- Closes one end of the filter column on a fume hood's roof. It comes off without tools at each filter change.
- Datum: the column's centre at roof level, x out to the end, y to the back, in mm.
- Column: reaches x 374.5 and y ±200, and its flat top lies 269 up.
- Roof fixings: an M4 stud 10.5 high at x 337, y −213.5, and an M4 thread at x 337, y +213.5.
- Rail on the roof: 20 high, inner face at x 392.5. Its 1.5 thick foot reaches in to x 370, from y −122 to +178.
- Removal: up over the rail, then out sideways.
- Room: y −224 to +223.
- A 398 × 132 adhesive film goes on the end face, centred 194 up.
- The other end has the same layout, mirrored.
- Load: own weight and handling. Indoors, 15 to 40 °C.
- 4,000 a year, two per hood.

The cover only has to enclose the column and lift off by hand, so it is a U of 1 mm galvanised steel, laser-cut, bent and powder-coated. It weighs about 1.1 kg: 146 cm³ × 7.85 g/cm³.

It is 414 mm wide and 269 mm high, level with the column's flat top. That leaves 6 mm at the column's front and back and 14.5 mm at its end. The end face stands 2.5 mm inside the rail.

The stud and thread lie 53 mm in from that face, so the flanges are 76 mm deep and each ends in a foot, 46 × 13 mm, with a 5 mm hole. The front foot drops over the stud with 0.5 mm a side, and a thumb screw holds the rear one. A short relief beside each foot frees its bend.

Without the arch in the lower edge, the face would stand on the rail's foot. That foot runs 178 mm to one side of centre, and to the other side on the mirrored end. An arch 370 mm wide clears both, so one part fits either end. At 17 mm high it stays below the rail's top.

The part in build123d (millimetres):

```python
"""Column cover. Stands between the rail and the column, and comes off by hand: its front foot drops over a stud, and a thumb screw holds the rear one. Here x = 0 is the end face's outer side, 390 out from the column's centre."""

from build123d import *

SIDES = (-1, 1)
STEEL, THIN = 1.5, 1  # sheet; the inside radius of a bend is one thickness
COVER_W, COVER_H, COVER_FLANGE, COVER_ARCH = 414, 269, 76, (370, 17)
COVER_FOOT, COVER_HOLE, COVER_HOLES = (46, 13), 5, [(-53, s * (COVER_W / 2 + 6.5)) for s in SIDES]


def beside(points, t):
    """The polyline that runs t to the left of the given one."""
    points = [Vector(p) for p in points]
    normals = [(b - a).normalized().rotate(Axis.Z, 90) for a, b in zip(points, points[1:])]
    return [p + (a + b) * (t / (1 + a.dot(b))) for p, a, b in zip(points, normals[:1] + normals, normals + normals[-1:])]


def folded(points, t=STEEL):
    """The section of bent sheet that lies to the left of the points."""
    back = beside(points, t)
    with BuildSketch() as section:
        Polygon(*points, *back[::-1], align=None)
        for a, b, c, behind in zip(points, points[1:], points[2:], back[1:]):
            outer, inner = (b, behind) if (Vector(b) - a).cross(Vector(c) - b).Z > 0 else (behind, b)
            fillet(section.vertices().sort_by_distance(outer)[0], 2 * t)
            fillet(section.vertices().sort_by_distance(inner)[0], t)
    return section.sketch


with BuildPart() as cover:
    with BuildSketch():
        add(folded([(-COVER_FLANGE, -COVER_W / 2), (0, -COVER_W / 2), (0, COVER_W / 2), (-COVER_FLANGE, COVER_W / 2)], THIN))
    extrude(amount=COVER_H)
    with BuildSketch(Plane.YZ):
        RectangleRounded(COVER_ARCH[0], 2 * COVER_ARCH[1], 2)
    extrude(amount=-THIN, mode=Mode.SUBTRACT)
    with Locations((-COVER_FLANGE, 0)):  # reliefs beside the feet
        Box(COVER_FOOT[0] + 2, COVER_W, 3 * THIN, align=(Align.MIN, Align.CENTER, Align.MIN), mode=Mode.SUBTRACT)
    with BuildSketch(Plane.YZ.offset(-COVER_FLANGE)):
        add(folded([(COVER_W / 2 - THIN, 4 * THIN), (COVER_W / 2 - THIN, 0), (COVER_W / 2 + COVER_FOOT[1], 0)], THIN))
        mirror(about=Plane.YZ)
    extrude(amount=COVER_FOOT[0])
    with Locations(COVER_HOLES):
        Hole(COVER_HOLE / 2, 2 * THIN)

result = cover.part
```
